This hub joins a corkscrew's upper handle to its hardened worm shaft, and also lifts the shaft when the cork is drawn. Heights are from the face of the brass washer under it, which is 11 mm across with a 3.7 mm bore; it pushes the hub up with 400 N and slips against it. The shaft is 3.4 mm thick up to that face, then has a ground shank of 3.23 mm (u6 on 3.2) that ends at 13.5 mm. The handle has a blind hole, 7.6 mm wide, from 4.7 to 19 mm, and a 2 mm spring pin through it at 15 mm. The handle's torque reaches 1.5 N m. Hands and wine keep it damp, and 20,000 are needed each year.

The shaft is hardened, so I leave it undrilled and let a press fit carry everything into it. The bore is reamed to 3.2 H7, 0.011 to 0.031 mm tight on the shank. It has to hold 400 N along the shaft and 940 N around it, or 1,020 N together.

The body is stainless 304 tube, 7.5 mm outside, which leaves a 2.15 mm wall to back the fit and 0.05 mm all round in the handle's hole for glue. It is 19 mm long, so it bottoms in that hole and brings the 2 mm cross hole level with the pin. There the torque puts 1,500 / 7.5 = 200 N on each side of the pin. The hole's lower edge is at 14 mm, just above the shank's end.

The tube is sawn a little long, then both ends are faced square to 19 mm and deburred, since the foot is a thrust face and a sawn one would score the brass. The cross hole is drilled before reaming, so that the reamer clears its burr.

The part in CadQuery (millimetres):

```python
"""Thrust sleeve."""

import cadquery as cq

TUBE_D = 7.5
SLEEVE_BORE = 3.2  # reamed H7
UNDER_PIN, OVER_PIN = 15, 4  # the sleeve's top bottoms in the handle's hole, which brings the pin's holes level
PIN_D = 2
SLEEVE_L = UNDER_PIN + OVER_PIN


def ring(d, bore, length):
    return cq.Workplane("XY").circle(d / 2).circle(bore / 2).extrude(length)


pin_hole = (
    cq.Workplane("XZ", origin=(0, 0, UNDER_PIN))
    .circle(PIN_D / 2)
    .extrude(TUBE_D, both=True)
)

sleeve = ring(TUBE_D, SLEEVE_BORE, SLEEVE_L).cut(pin_hole)

result = sleeve
```
